A two-finger gripper's right finger slides along x on a rail; a link below pulls it shut. Take x from the link pin's axis (inboard minus), y from the frame's middle plane (forward minus), z from the wrist face.

The link's eye is 4.2 mm, 3 mm thick, at z 24.5, its back at y -10.9. The rail's head spans y -6 to 5.6: top z 52, falling 18° backward from y -4; front underside z 49.5, falling likewise; rear underside z 47.6. The plate below is 3 mm thick, 6 mm at its rim. At full opening, 54 mm between the jaws, the rail ends 8.5 mm outboard of the pin.

The gripping face stands at x -16, its middle near z 79. Below the jaw, the other finger leaves 14 mm inboard, and above z 19 a crank leaves 8 mm. Tip under z 110.

The payload needs 13 N at the jaw. A servo stall can bring 82 N there and 87 N at the pin. Faces must meet flat, and pinch a card. Greased, indoors; 20,000 a year.

The jaw force above the rail and the link's pull below it both try to cock the slider, so length on the rail matters most. I give it 20.4 mm, with a 5 mm land at each end and a grease pocket between, open at the back for refilling. Play is 0.1 mm a side at the lands' inner ends and, with the draft, 0.14 mm at their outer ends, where a cocked slider touches. Over the 19.8 mm between those that lets the finger tilt 0.82°. The gripping face is toed in 0.75°, which cancels all but 0.07°, or 0.05 mm over the jaw's height.

The finger is injection moulded in ABS. The tool opens along the rail, which frees the channel; two slides form the holes, journal and pocket. The jaw is hollow, with 3 mm skins, to save mass and avoid a thick lump.

The stem is 10 mm wide and deepens from 4 to 6.5 mm toward the slider, where stall bends it most: 82 N x 20 mm / 105 mm³ = 16 MPa from the sideways pull alone. The link turns on a moulded 4 mm journal, kept on by a 2 x 8 tapping screw with a 5 mm washer head; a plain head would slip through the 4.2 mm eye.

The model, in build123d:

```python
"""Right finger. Levels run forward (-y) from the frame's middle plane."""

import math
from build123d import *

DRAFT = 0.5  # degrees, on the rail and the fingers
LEAN = math.tan(math.radians(DRAFT))
AXIS_Z = 24.5  # the link pin's axis, the finger's pivot
PIVOT_BACK = 16  # finger pivot behind the middle of the gripping face
RIM_T = 6
RAIL_FRONT = 6  # level of the front of its T-shaped head
RAIL_BACK = 5.6
RAIL_T = 2.5  # at its front face
RAIL_TOP = 52
RAIL_CANT = 18  # degrees: the top and the front lip's underside stand square to the line to the link's pin, so the slider cocks against one pair of faces
RAIL_CREST = 4  # level at which the top begins to fall
RAIL_EDGE = 0.7
RAIL_BACK_EDGE = 0.6
CORNER_R = 0.4  # small inside corners of the fingers
SLIDER_L = 20.4
SLIDER_OUT = 9  # beyond the pivot: reaches the rail's end at full opening
SLIDER_LEVEL = 10.5  # face of slider and stem
SLIDER_Z = 44.7
SLIDER_EDGE = 0.7
CROWN = 2  # draft of the face of slider and stem, each way from the parting line
SLIDE_PLAY = 0.1  # a side, where the lands are tightest
HOOK_GAP = RIM_T + 0.4  # before the play: the hooks pass over the rim
LAND_L = 5  # the channel bears on a land at each end
GREASE_DEPTH = 0.5  # pocket round the rail between the lands, filled from the back
RAMP_Z = 50
NECK_FRONT = 9.3  # level at the jaw
NECK_BACK = 9.3
CLAW_BACK = 11  # the claws behind the rail are stout, to bear the servo's stall
CLAW_Z = 43.5
NECK_CORES = ((-6.2, -3, 55.4), (-1, 7, 54.2))  # from y, to y, floor; cored from both ends
NECK_CORE_TOP = 59.2
NECK_WEB = 2
STEM_W = 10
STEM_T = 4
STEM_ROOT_T = 6.5  # a channel that deepens toward the slider, on its back, to bear the servo's stall
STEM_ROOT_R = 1.5
STEM_GROOVE = (4, 29, 46.6)  # width, from z, to z
STEM_WALL = 3.2  # in front of the groove
JAW_ROOT = 59.6
JAW_TOP = 98
JAW_W = 26.4
JAW_TIP = 3.5
JAW_DEPTH = 19
JAW_HEEL = 3  # upright part of the outer side
JAW_HEEL_R = 3
JAW_SKIN = 3
JAW_FLOOR = 2.2  # root wall
JAW_WALL = 3.4  # behind the lands
JAW_CAP = 2  # wall under the tip
JAW_TOE = (0.75, 0.5)  # degrees inward at the tip and at the back: what the slider cocks in its play, so the faces grip parallel
NOTCH_W = 8.2
NOTCH_DEPTH = 1.8
NOTCH_Z = (69.6, 85.9)
JAW_HOLES = ((12, 10.8, 72.2), (3, 7.2, 83.8))  # diameter, distance behind the gripping face, height
CORE_R = 1  # corners of cored pockets
LINK_T = 3
LINK_END_PLAY = 0.2  # under the screw's head
SEAT_LEVEL = SLIDER_LEVEL + 0.3  # a pad lifts the link off the stem's face
JOURNAL_D = 4  # moulded on the stem
JOURNAL_L = LINK_T + LINK_END_PLAY
JOURNAL_ROOT_R = 0.25
BOSS_D = 4.6
BOSS_H = 5
STEM_PAD_D = 7
PILOT_D = 1.6  # the screw runs through the journal and 2.4 diameters into the plastic
LEAD_IN = 0.3  # at the journal, its pilot and the channel's mouths
RAIL_Z = RAIL_TOP - RAIL_T
RAIL_FALL = math.tan(math.radians(RAIL_CANT))
RAIL_FOOT = RAIL_Z - RAIL_FRONT * RAIL_FALL
SLIDER_X = SLIDER_OUT - SLIDER_L / 2
GREASE_W = SLIDER_L - 2 * LAND_L
GRIP_Z = (JAW_ROOT + JAW_TOP) / 2
TIP_TOE, BACK_TOE = (math.tan(math.radians(a)) for a in JAW_TOE)
HANGING = (Align.CENTER, Align.CENTER, Align.MAX)


def rail_section(play=0):
    """The head of the T, seen along the rail; play widens it for the channel."""
    rear_top = RAIL_TOP - (RAIL_BACK + RAIL_CREST) * RAIL_FALL
    with BuildSketch() as section:
        Polygon((-RAIL_FRONT, RAIL_Z), (0, RAIL_FOOT), (RAIL_BACK, RAIL_FOOT + RAIL_BACK * LEAN), (RAIL_BACK, rear_top),
                (-RAIL_CREST, RAIL_TOP), (-RAIL_FRONT, RAIL_TOP - (RAIL_FRONT - RAIL_CREST) * LEAN), align=None)
        fillet(section.vertices().group_by(Axis.X)[0], RAIL_EDGE)
        fillet(section.vertices().group_by(Axis.X)[-1], RAIL_BACK_EDGE)
        if play:
            offset(amount=play, kind=Kind.INTERSECTION)
    return section.sketch


def journal():
    """A link turns on it; it stands on z = 0."""
    radius = JOURNAL_D / 2
    with BuildPart(mode=Mode.PRIVATE) as pin:
        with BuildSketch(Plane.XZ):
            Polygon((0, 0), (radius + JOURNAL_ROOT_R, 0), (radius + JOURNAL_ROOT_R, JOURNAL_ROOT_R), (radius, JOURNAL_ROOT_R),
                    (radius, JOURNAL_L - LEAD_IN), (radius - LEAD_IN, JOURNAL_L), (0, JOURNAL_L), align=None)
            with Locations((radius + JOURNAL_ROOT_R, JOURNAL_ROOT_R)):
                Circle(JOURNAL_ROOT_R, mode=Mode.SUBTRACT)
        revolve(axis=Axis.Z)
    return pin.part


def pivot_hole():
    """Pilot for a pivot's screw, through journal and boss."""
    pilot = PILOT_D / 2
    with BuildPart(mode=Mode.PRIVATE) as hole:
        with BuildSketch(Plane.XZ):
            Polygon((0, JOURNAL_L), (0, -BOSS_H), (pilot, -BOSS_H), (pilot, JOURNAL_L - LEAD_IN), (pilot + LEAD_IN, JOURNAL_L), align=None)
        revolve(axis=Axis.Z)
    return hole.part


def channel_section(play):
    """The room for the rail, and the gap between the hooks."""
    with BuildSketch() as section:
        add(rail_section(play))
        with Locations((0, RAIL_Z - RAIL_T / 4)):
            Rectangle(HOOK_GAP + 2 * play, SLIDER_L, align=(Align.CENTER, Align.MAX))
    return section.sketch


def slider_half(length):
    """Slider, neck and stem, from the parting along the stem's middle to one end."""
    top, crown = JAW_ROOT + JAW_FLOOR / 3, math.tan(math.radians(CROWN))
    deepening = (STEM_ROOT_T - STEM_T) / (SLIDER_Z - AXIS_Z)
    with BuildPart(mode=Mode.PRIVATE) as slider:
        with BuildSketch(Plane.YZ):
            Polygon((-SLIDER_LEVEL, SLIDER_Z), (0, SLIDER_Z), (0, CLAW_Z), (CLAW_BACK, CLAW_Z), (CLAW_BACK, RAMP_Z),
                    (NECK_BACK, top), (-NECK_FRONT, top), (-SLIDER_LEVEL, RAMP_Z), align=None)
        extrude(amount=length, taper=DRAFT)

        # Stem, crowned by its draft and blended into the slider
        with BuildSketch(Plane.XZ):
            with Locations((0, AXIS_Z)):
                Circle(STEM_W / 2)
                Rectangle(STEM_W, SLIDER_Z + 1 - AXIS_Z, align=(Align.CENTER, Align.MIN))
            split(bisect_by=Plane.YZ)
        stem = extrude(amount=SLIDER_LEVEL, mode=Mode.PRIVATE)
        split(stem, Plane((0, STEM_T - SLIDER_LEVEL, AXIS_Z), z_dir=(-crown, -1, deepening)), mode=Mode.ADD)
        split(bisect_by=Plane((0, -SLIDER_LEVEL, 0), z_dir=(-crown, 1, 0)))
        fillet(slider.edges().sort_by_distance((STEM_W / 2, STEM_ROOT_T / 2 - SLIDER_LEVEL, SLIDER_Z))[0], STEM_ROOT_R)
        front = slider.edges().filter_by(lambda e: e.center().Y < 1 - NECK_FRONT and e.center().X > 0.1 and abs(e.tangent_at().Y) < 0.5)
        fillet(front.filter_by(lambda e: e.center().X > length - 0.1 or e.center().Z < SLIDER_Z + 0.2), SLIDER_EDGE)

        # Channel, drafted toward the chamfer at its mouth
        plays = [(x, SLIDE_PLAY + (x - length + LAND_L) * LEAN) for x in (0, length - LEAD_IN)] + [(length, SLIDE_PLAY + LEAD_IN)]
        loft([Plane.YZ.offset(x) * channel_section(play) for x, play in plays], ruled=True, mode=Mode.SUBTRACT)

        # The neck is cored out from each end to a middle web, either side of a wall just behind the rail's crest
        with BuildSketch(Plane.YZ.offset(length)):
            for start, end, floor in NECK_CORES:
                with Locations((start, floor)):
                    RectangleRounded(end - start, NECK_CORE_TOP - floor, CORE_R, align=Align.MIN)
        extrude(amount=NECK_WEB / 2 - length, taper=DRAFT, mode=Mode.SUBTRACT)
        fillet(slider.edges().filter_by(lambda e: abs(e.center().X - NECK_WEB / 2) < 0.01), CORNER_R)
    return slider.part


def stem_groove():
    """Cored into the stem's back."""
    width, low, high = STEM_GROOVE
    with BuildPart(mode=Mode.PRIVATE) as groove:
        with BuildSketch(Plane.XZ.offset(SLIDER_LEVEL - STEM_WALL)):
            with Locations((0, (low + high) / 2)):
                SlotOverall(high - low, width, rotation=90)
        extrude(amount=-STEM_ROOT_T, taper=-DRAFT)
        fillet(groove.edges().group_by(Axis.Y)[0], CORE_R)
    return groove.part


def grease_pocket():
    """The room round the rail between the lands, run out through the slider's back between its two claws."""
    front, back = -RAIL_FRONT - GREASE_DEPTH, CLAW_BACK + 1
    top, foot, rise = RAIL_TOP + GREASE_DEPTH, RAIL_FOOT - GREASE_DEPTH, (back - front) * LEAN
    with BuildPart(mode=Mode.PRIVATE) as pocket:
        with BuildSketch(Plane.YZ) as section:
            Polygon((front, foot - front * RAIL_FALL), (0, foot), (0, CLAW_Z - 1), (back, CLAW_Z - 1), (back, top + rise), (front, top), align=None)
            fillet(section.vertices().group_by(Axis.X)[0], RAIL_EDGE + GREASE_DEPTH)
        extrude(amount=GREASE_W, both=True)
        with BuildSketch():
            Polygon((-GREASE_W / 2, front), (GREASE_W / 2, front), (GREASE_W / 2 + rise, back), (-GREASE_W / 2 - rise, back), align=None)
        extrude(amount=JAW_TOP, mode=Mode.INTERSECT)
    return pocket.part


def jaw_outline():
    """The jaw from the front; the finger's pivot lies on x = 0."""
    grip, heel = -PIVOT_BACK, JAW_W - PIVOT_BACK
    stock = grip - NOTCH_DEPTH / 2  # the toe-in is cut from this
    with BuildSketch() as outline:
        Polygon((stock, JAW_ROOT - stock * LEAN), (0, JAW_ROOT), (heel, JAW_ROOT + heel * LEAN), (heel, JAW_ROOT + JAW_HEEL),
                (grip + JAW_TIP, JAW_TOP), (stock, JAW_TOP - (grip + JAW_TIP - stock) * LEAN), align=None)
        fillet(outline.vertices().group_by(Axis.X)[-1].sort_by(Axis.Y)[-1], JAW_HEEL_R)
        with Locations(*[(grip, z) for z in NOTCH_Z]):
            RectangleRounded(2 * NOTCH_DEPTH, NOTCH_W, CORNER_R, mode=Mode.SUBTRACT)
    return outline.sketch


def jaw_pocket():
    """The room between the jaw's skins, open toward the sloping side."""
    low, high = JAW_ROOT + JAW_FLOOR, JAW_TOP - JAW_CAP
    with BuildPart(mode=Mode.PRIVATE) as pocket:
        with BuildSketch(Plane.YZ.offset(JAW_W - PIVOT_BACK)):
            with Locations((0, (low + high) / 2)):
                RectangleRounded(JAW_DEPTH - 2 * JAW_SKIN + JAW_W * LEAN, high - low, CORE_R)
        extrude(amount=JAW_WALL - JAW_W, taper=DRAFT)
        fillet(pocket.edges().group_by(Axis.X)[0], CORE_R / 2)
    return pocket.part


seat = Plane.XZ.offset(SEAT_LEVEL).location * Pos(0, AXIS_Z)
with BuildPart() as finger:
    # Jaw, its gripping face toed in
    extrude(Plane.XZ * jaw_outline(), JAW_DEPTH / 2, both=True)
    split(bisect_by=Plane((-PIVOT_BACK, 0, GRIP_Z), z_dir=(1, BACK_TOE, TIP_TOE)))
    add(jaw_pocket(), mode=Mode.SUBTRACT)
    with BuildSketch(Plane.XZ):
        for d, back, z in JAW_HOLES:
            with Locations((back - PIVOT_BACK, z)):
                Circle(d / 2)
    extrude(amount=JAW_DEPTH, both=True, mode=Mode.SUBTRACT)

    # Slider and stem
    add(slider_half(SLIDER_OUT))
    add(mirror(slider_half(SLIDER_L - SLIDER_OUT), about=Plane.YZ, mode=Mode.PRIVATE))
    add(Pos(SLIDER_X, 0) * grease_pocket(), mode=Mode.SUBTRACT)
    add(stem_groove(), mode=Mode.SUBTRACT)

    # Pivot
    with Locations(seat):
        Cylinder(STEM_PAD_D / 2, STEM_T / 2, align=HANGING)
        Cylinder(BOSS_D / 2, BOSS_H, align=HANGING)
        add(journal())
        add(pivot_hole(), mode=Mode.SUBTRACT)

result = finger.part
```
